- Outer shell of a robot welding torch's neck: protects the insulation and gives the clamp something firm to grip.
- Datum: lower end of the shock sensor's spigot, where the shell begins; lengths along the neck.
- Inside: a copper conductor in a silicone sleeve 18 mm across. Their path is straight to 61 mm, then bends 45° at 70 mm radius, then runs straight for 68 mm to the live tip holder.
- The shell must stay dead and end at least 3 mm short of that holder.
- Clamp: slit ring of 20.1 mm bore, down to 29 mm. A 4 mm pin stands inward from it at 7 mm, on the outside of the bend, and sets the torch's direction.
- Hot spatter, radiant heat, scraping when the nozzle is cleaned.
- 1,500 a year.

Between an 18 mm sleeve and a 20.1 mm clamp there is room for a 1 mm wall, so I take 20 × 18 mm tube. A shell that is already bent won't slide over a bent neck. The tubes are put together straight and bent as one, and the 70 mm radius is therefore shared.

The outer fibre stretches by about 10 / 70 = 14 %. Annealed brass C260 takes that cold without cracking. Hard-drawn tube breaks at about 8 %, so the tube is ordered annealed.

The last straight run is 65 mm, which leaves the 3 mm of creepage to the tip holder. At the top a slot 4.06 mm wide, open at the end and 10 mm long, slides over the pin. It has 0.06 mm of side play, so the neck returns to the same direction after a change, and its closed end stays 1 mm clear of the pin.

Chrome on the outside keeps spatter from sticking. It would crack and flake if it were stretched by 14 %, so it goes on after the bend. Before the bath the conductor's ends are capped, and the slot and the gaps round the sleeve at both ends of the shell are sealed. Its 10 µm a side still leaves play in the clamp until the ring is tightened.

CAD program (CadQuery, mm):

```python
"""Neck jacket. z = 0 is the robot's tool face; the shell begins at z = -217, the brief's datum, runs down and bends toward +x."""

import math
import cadquery as cq


def polar(r, angle, centre=(0, 0)):
    return centre[0] + r * math.cos(math.radians(angle)), centre[1] + r * math.sin(math.radians(angle))


SENSOR_Z = -203
SLEEVE_D = 18
SPIGOT_L = 14
NECK_D = 20
NECK_BEND_Z = -278
NECK_R = 70
NECK_ANGLE = 45
NECK_RUN = 68
JACKET_TOP = SENSOR_Z - SPIGOT_L
CREEPAGE = 3
NECK_KEY = (-SLEEVE_D / 2 - 0.1, 0, -224)

bend_centre = (NECK_R, NECK_BEND_Z)
path = (
    cq.Workplane("XZ")
    .moveTo(0, JACKET_TOP)
    .lineTo(0, NECK_BEND_Z)
    .threePointArc(
        polar(NECK_R, 180 + NECK_ANGLE / 2, bend_centre),
        polar(NECK_R, 180 + NECK_ANGLE, bend_centre),
    )
    .polarLine(NECK_RUN - CREEPAGE, -NECK_ANGLE)
)

jacket = (
    cq.Workplane("XY", origin=(0, 0, JACKET_TOP))
    .circle(NECK_D / 2)
    .circle(SLEEVE_D / 2)
    .sweep(path)
)

# the key pin in this slot clocks the neck
key_slot = (
    cq.Workplane("XY", origin=(NECK_KEY[0] + 0.6 - 2, 0, NECK_KEY[2] - 3))
    .box(2, 2 * 2.03, 13, centered=(False, True, False))
    .edges("|X")
    .fillet(2.02)
)

result = jacket.cut(key_slot)
```
